A 4 mm rubber sheet keeps slurry out of a robot's charging contacts: it hangs over their rear and is folded forward onto the flat top of their steel housing, where this part must hold it down. Measured rearward from the flange at the housing's front end, the rubber lies flat from 3 to 89 mm, is 184 mm wide up to 40 mm and wider after that, and the housing has two M6 threads 64 mm back and 78 mm apart. There are 17 mm of free height above the rubber. The place is wet and splashed with manure; 80 a year are needed.

The two threads sit near the fold, so screws with washers alone would leave some 50 mm of rubber loose in front of them. A stiff plate carries their grip forward to the rubber's edge.

I use 3.04 mm S235, which fits easily under the 17 mm limit with its screw heads. It starts 3 mm from the flange, level with the rubber's edge, and is 184 mm wide there to cover the sheet from side to side. From 40 mm back it tapers to 96 mm, and it ends at 78 mm, 11 mm before the fold, so that the edge does not cut into the bend. The corners are rounded for the same reason.

Two 6.6 mm holes take the M6 screws. It is a flat laser-cut blank, tumbled and painted, and needs no tool.

The part in build123d (millimetres):

```python
"""Guard plate. y runs forward from the robot's middle: the flange's rear face, from which the brief measures rearward, is at y = FLANGE_Y. The underside, on the rubber, is z = 0."""

from build123d import *

T3 = 3.04
T6 = 6.35
CLEAR = {3: 3.4, 4: 4.5, 5: 5.5, 6: 6.6, 8: 9, 10: 11, 12: 13.5, 16: 17.5}  # clearance holes, ISO 273 medium
TUB_END = 475
GASKET_FITTED = 2.5
FLANGE_Y = -TUB_END - GASKET_FITTED - T6
NOSE_W = 184
FACE_Y = -569
TOP_SCREWS = [(-39, -548), (39, -548)]
LOW = (Align.CENTER, Align.CENTER, Align.MIN)


def outline(*corners):
    """A flat shape from its corners: (x, y), or (x, y, radius) for a round one."""
    twice_area = sum(a[0] * b[1] - a[1] * b[0] for a, b in zip(corners, corners[1:] + corners[:1]))
    with BuildSketch(mode=Mode.PRIVATE) as shape:
        Polygon(*[c[:2] for c in (corners if twice_area > 0 else corners[::-1])], align=None)
        for c in corners:
            if len(c) == 3:
                fillet(shape.vertices().sort_by_distance((c[0], c[1], 0))[0], c[2])
    return shape.sketch


def even(*corners):
    """The outline whose right half has these corners."""
    return outline(*corners, *[(-c[0], *c[1:]) for c in corners[::-1]])


def holes(plane, spots, d, depth):
    """Holes that enter at plane and run along its normal."""
    with Locations(*[plane * Pos(*spot) for spot in spots]):
        Cylinder(d / 2, depth, align=LOW, mode=Mode.SUBTRACT)


with BuildPart() as plate:
    extrude(even((48, FACE_Y + 7, 8), (NOSE_W / 2, FACE_Y + 45, 8), (NOSE_W / 2, FLANGE_Y - 3, 3)), T3)
    holes(Plane.XY, TOP_SCREWS, CLEAR[6], T3)

result = plate.part
```
